- Caps the top of a gantry's lifting ram, a 120 mm square tube, and stops it at the bottom of its travel.
- Datum: the ram's axis.
- Below: two buffers, 40 mm in diameter with 12 mm long M8 studs, at x = ±114. They land on the box in which the ram slides.
- Above: a cable arm with two M6 screws at x = 100, y = ±45; an earth lug with one M6 at x = 40, y = 40.
- An air hose and a signal cable go down inside the tube, through a grommet for a 50 mm hole.
- Load: 45 J a buffer. If it gives 15 mm, the force peaks at 6 kN.
- Lifted with the ram, indoors. 40 a year.

Each buffer pushes up 54 mm outside the tube's wall, which makes the cap a short cantilever: 6 kN x 54 mm = 324 N m. A plate 150 mm wide and 15 mm thick bends there at 58 MPa, a quarter of what S235 yields at.

The 15 mm also gives the buffers' 12 mm studs a full thread without nuts.

Its length is 250 mm, so the buffers' threads are centred 11 mm from the ends and each buffer overhangs by 9 mm. I accept that to save length and weight; the studs and most of each base stay on the plate.

The 50 mm hole sits over the tube's bore. It takes nothing from the highly bent section at the wall. The plate is laser-cut, tumbled and welded on; its holes are made after welding.

CAD program (CadQuery, mm):

```python
"""Ram head."""

import cadquery as cq

PLATE = 20
MEDIUM = 15
CORNER = 5  # of plates

GUIDE_20_HEIGHT = 30  # a profile rail and its flanged ball block, ISO 12090-1
RAM_PAD = 4.5
Y_PINION_OFF = 230
RAM_W = 120
HEAD_W, HEAD_L = 250, 150
GUN_WAY_DEPTH = 3
SHIM_T = 0.5  # picked from 0.3 to 0.8, to set the blocks to the ram's width
CHEEK_IN = RAM_W / 2 + RAM_PAD + GUIDE_20_HEIGHT + SHIM_T
BOX_HALF = CHEEK_IN + PLATE
POST_X = (CHEEK_IN + GUN_WAY_DEPTH + BOX_HALF + MEDIUM) / 2  # the buffers land squarely on the box's side walls and the blocks screwed to their outsides, beside the grease nipples
MAST_Y = -330
ARM_SCREW_Y = 45
PORT_D = 50
RAM_EARTH_AT = (40, 40)

ARM_X = -MAST_Y - Y_PINION_OFF
POST_SPOTS = [(-POST_X, 0), (POST_X, 0)]
ARM_SPOTS = [(ARM_X, -ARM_SCREW_Y), (ARM_X, ARM_SCREW_Y)]

result = (
    cq.Workplane("XY")
    .box(HEAD_W, HEAD_L, MEDIUM, centered=(True, True, False))
    .edges("|Z")
    .fillet(CORNER)
    .faces(">Z")
    .workplane(origin=(0, 0, 0))
    .hole(PORT_D)
    .pushPoints(POST_SPOTS)
    .hole(8)
    .pushPoints([*ARM_SPOTS, RAM_EARTH_AT])
    .hole(6)
)
```
